A compound gear is wanted for a servo in which the motor sits right under the gear's own axis. 100,000 a year. Sizes in mm; heights from the gear's lowest face.
- Support: a hood 5.2 across, top at 1.0, edge chamfered 0.5; on it a boss 2.9 across, top at 3.3, from which a 1.2 steel pin rises. The gear rests on the boss. A cover boss limits it at 8.85.
- Input: pinion of 9 teeth, module 0.3, 25 degrees, shift 0.45, 7.35 away, heights -0.3 to 1.5; reduction 40:9.
- Output, on the same neighbouring axis: wheel of 33 teeth, module 0.35, shift -0.3, heights 5.3 to 8.55; reduction 33:9.
- Between them on that axis, heights 1.5 to 5.3: a pinion 7.25 across.
- Another wheel passes below, top at -0.3. Side walls stand 6.9 from the axis.
- 0.044 N m both ways, up to about 800 rpm, greased, damp.

Input and output lie 4 mm apart in height with a fixed hood between them, so the gear becomes a bell: a wheel at the rim, a pinion on the crown. It is moulded in PA6-GF30 as one piece, as a joint between the two would add runout and an operation.

The wheel has 40 teeth of module 0.3 and 1.2 mm of face; at 12.4 mm across it clears the side walls. The bell is 7 mm outside, which leaves about 0.2 mm to the neighbouring pinion. Inside, it clears the hood by 0.3 mm at the rim, with 0.95 mm of wall higher up.

The pinion has 9 teeth of module 0.35, 3.65 mm long. The bore, 1.24 mm, runs 5.35 mm from the boss to the top and keeps the wheel from tilting. Three gates are sunk in 0.4 mm pockets under the wheel, so that their stubs clear the wheel below.

CAD program (FreeCAD, mm):

```python
"""Second gear."""

import math
import FreeCAD as App
import Part
from FreeCAD import Vector

WALL = 0.9
LEAD_IN = 0.3
PIN_FIT = 0.04
GAP = 0.3
# Teeth: module, count, shift, extra, addendum
SECOND_WHEEL = (0.3, 40, -0.35, -0.23, 1)
SECOND_PINION = (0.35, 9, 0.4, -0.1, 0.85)
PRESSURE_ANGLE, DEDENDUM = 25, 1.25
FIRST_FACE = 0.8
SECOND_FACE = 1.2
FIRST_Z, GEAR_TOP = 17.6, 27.35
SECOND_Z = FIRST_Z + FIRST_FACE + GAP
BELL_R, BELL_TOP, BELL_WALL = 3.5, 23.7, 0.95
GATE_POCKET_D, GATE_POCKET_DRAFT, GATE_POCKET_FILLET = 1.5, 10, 0.25
SECOND_GATE_SINK = 0.4
SECOND_GATE_R = 4.1
PIN_D = 1.2
GEAR_BORE = PIN_D + PIN_FIT
HOOD_R = 2.6
HOOD_CHAMFER = 0.5
HOOD_TOP = 19.7
HOOD_BOSS_TOP = 22
UP = Vector(0, 0, 1)


def polar(radius, angle):
    return Vector(radius * math.cos(angle), radius * math.sin(angle), 0)


def spline(points):
    curve = Part.BSplineCurve()
    curve.interpolate(points)
    return curve.toShape()


def tip_radius(teeth):
    module, count, shift, _, addendum = teeth
    return module * (count / 2 + addendum + shift)


def gear_outline(teeth, z, gap_on_x=False):
    """Involute teeth with fully rounded roots at height z. A tooth lies on +x, or a gap."""
    module, count, shift, extra, _ = teeth
    alpha, pitch = math.radians(PRESSURE_ANGLE), 2 * math.pi / count
    base, tip, root = module * count / 2 * math.cos(alpha), tip_radius(teeth), module * (count / 2 - DEDENDUM + shift)

    def roll(radius):
        return math.acos(min(base / radius, 1))

    def half_angle(radius):
        return (math.pi / 2 + 2 * shift * math.tan(alpha) + extra) / count + math.tan(alpha) - alpha - math.tan(roll(radius)) + roll(radius)

    foot = root
    for _ in range(8):  # the radius at which the root's arc runs into the flank
        gap = pitch / 2 - half_angle(foot)
        foot = (root + foot * math.sin(gap) * math.tan(math.pi / 4 - (roll(foot) + gap) / 2)) / math.cos(gap)
    radii = [foot + (tip - foot) * step / 7 for step in range(8)]
    rising = [polar(r, -half_angle(r)) for r in radii]
    falling = [polar(r, half_angle(r)) for r in reversed(radii)]
    tooth = [
        spline(rising),
        Part.Arc(rising[-1], Vector(tip, 0, 0), falling[0]).toShape(),
        spline(falling),
        Part.Arc(falling[-1], polar(root, pitch / 2), polar(foot, pitch - half_angle(foot))).toShape(),
    ]
    rim = [edge.rotated(Vector(), UP, (k + 0.5 * gap_on_x) * 360 / count) for k in range(count) for edge in tooth]
    return Part.Face(Part.Wire(rim)).translated(Vector(0, 0, z))


def gate_pockets(radius, depth):
    """Three rounded pockets in a ring, for the gates in a gear's underside."""
    end_radius = GATE_POCKET_D / 2 - depth * math.tan(math.radians(GATE_POCKET_DRAFT))
    pocket = Part.makeCone(GATE_POCKET_D / 2, end_radius, depth, Vector(radius, 0, 0))
    pocket = pocket.makeFillet(GATE_POCKET_FILLET, [e for e in pocket.Edges if e.CenterOfMass.z > depth - 0.01])
    return Part.makeCompound([pocket.rotated(Vector(), UP, k * 120) for k in range(3)])


hood, seat, bell, top = (z - SECOND_Z for z in (HOOD_TOP, HOOD_BOSS_TOP, BELL_TOP, GEAR_TOP))
gear = gear_outline(SECOND_WHEEL, 0, gap_on_x=True).extrude(UP * SECOND_FACE)
gear = gear.cut(gate_pockets(SECOND_GATE_R, SECOND_GATE_SINK))
# Bell that covers the hood and lifts the pinion to the wheel of 33 teeth
gear = gear.fuse(Part.makeCone(BELL_R, BELL_R - 0.05, bell - SECOND_FACE, Vector(0, 0, SECOND_FACE)))
gear = gear.fuse(gear_outline(SECOND_PINION, bell).extrude(UP * (top - bell))).removeSplitter()

profile = [(0, 0), (HOOD_R + GAP, 0), (HOOD_R + GAP - 0.05, hood - HOOD_CHAMFER), (BELL_R - BELL_WALL, hood), (BELL_R - BELL_WALL - 0.05, seat),
           (GEAR_BORE / 2 + 0.15, seat), (GEAR_BORE / 2, seat + LEAD_IN), (GEAR_BORE / 2, top), (0, top), (0, 0)]
hollow = Part.Face(Part.makePolygon([Vector(x, 0, z) for x, z in profile])).revolve(Vector(), UP, 360)
corner = [e for e in hollow.Edges if abs(e.CenterOfMass.z - seat) < 0.1 and e.Length > 2 * math.pi * GEAR_BORE]
hollow = hollow.makeFillet(WALL / 2, corner)

result = gear.cut(hollow)
Part.show(result)
```
